480 a year: a bush that carries a ball-bearing roller on the flat end of a bar. There are 24 in each measuring machine, 16 on its carriage and 8 on its counterweight.

The bearing has a bore of 10 mm and a width of 8 mm; its inner ring is 15.1 mm across. The roller's middle must run 11 mm from the bar's face. An M6 screw with a captive washer of 12 mm passes through bush and bearing into the bar and clamps both. Only the inner ring may be clamped.

The worst roller carries 270 N across its axis, when the arm is fully out. The bush must not turn while the screw is tightened, and the bearing hides it from the front. It is never adjusted afterwards.

At 480 a year the bush should come off a lathe with little left to do, so I turn it from 13 mm hexagon bar in free-cutting steel. The bar's own flats stay on the flange, and a thin 13 mm spanner holds it from the side while the screw is tightened.

The hexagon is 15.0 mm across its corners, just inside the 15.1 mm inner ring, so it can't touch the seal or the outer ring. The flange is 7 mm thick; half of the bearing's width brings the roller's middle to 11 mm.

The shank is 10 mm across and 7.8 mm long, 0.2 mm shorter than the bearing, so that the washer presses on the ring and not on the bush. The hole is 6.2 mm, close round the screw, which keeps the roller central. At the shank's root 270 N x 4 mm over 84 mm³ is 13 MPa.

The part in build123d (millimetres):

```python
"""Small bush."""

from build123d import *

UP, DOWN, RIGHT, LEFT, BACK, FRONT = (Vector(v) for v in ((0, 0, 1), (0, 0, -1), (1, 0, 0), (-1, 0, 0), (0, 1, 0), (0, -1, 0)))
CUT = Mode.SUBTRACT
SMALL = dict(bearing=(10, 26, 8), bush=(13, 7, 0.3), screw=(6, 30, (12, 1.6)))


def at(point, way=UP, across=None):
    """A place whose z points along way and whose x points across."""
    return Location(Plane(point, x_dir=across, z_dir=way))


def section(points):
    """Half the section of a turned piece, from (diameter, z) points."""
    with BuildSketch(Plane.XZ) as shape:
        Polygon(*[(d / 2, z) for d, z in points], align=None)
    return shape.sketch


def sink(points, face, outline):
    tool = Solid.revolve(Face(Wire.make_polygon([(d / 2, 0, -z) for d, z in outline])), 360, Axis.Z)
    with Locations(*[at(p, face) for p in points]):
        add(tool, clean=False, mode=CUT)


HOLES = []


def listed(points, face, **sizes):
    HOLES.extend({"at": Vector(point), "face": face, **sizes} for point in points)


def drilled(points, face, d, depth, counterbore=None, blind=False, reamed=False):
    """Holes into the face that looks along face; a blind one ends in the drill's point."""
    mouth = [(counterbore[0], 0), counterbore, (d, counterbore[1])] if counterbore else [(d, 0)]
    sink(points, face, [(0, 0), *mouth, (d, depth), (0, depth + 0.3 * d * blind)])
    listed(points, face, d=d, depth=depth, counterbore=counterbore, blind=blind, reamed=reamed)


kind = SMALL
eccentric = False

(bore, _, width), (flats, flange, throw) = kind["bearing"], kind["bush"]
end = flange + width - 0.2
with BuildPart() as piece:
    with BuildSketch():
        RegularPolygon(flats / 2, 6, major_radius=False)
    extrude(amount=flange)
    revolve(section([(0, flange), (bore, flange), (bore, end - 0.3), (bore - 0.6, end), (0, end)]), Axis.Z)
    drilled([(-throw * eccentric, 0, end)], UP, kind["screw"][0] + 0.2, end)

result = piece.part
```
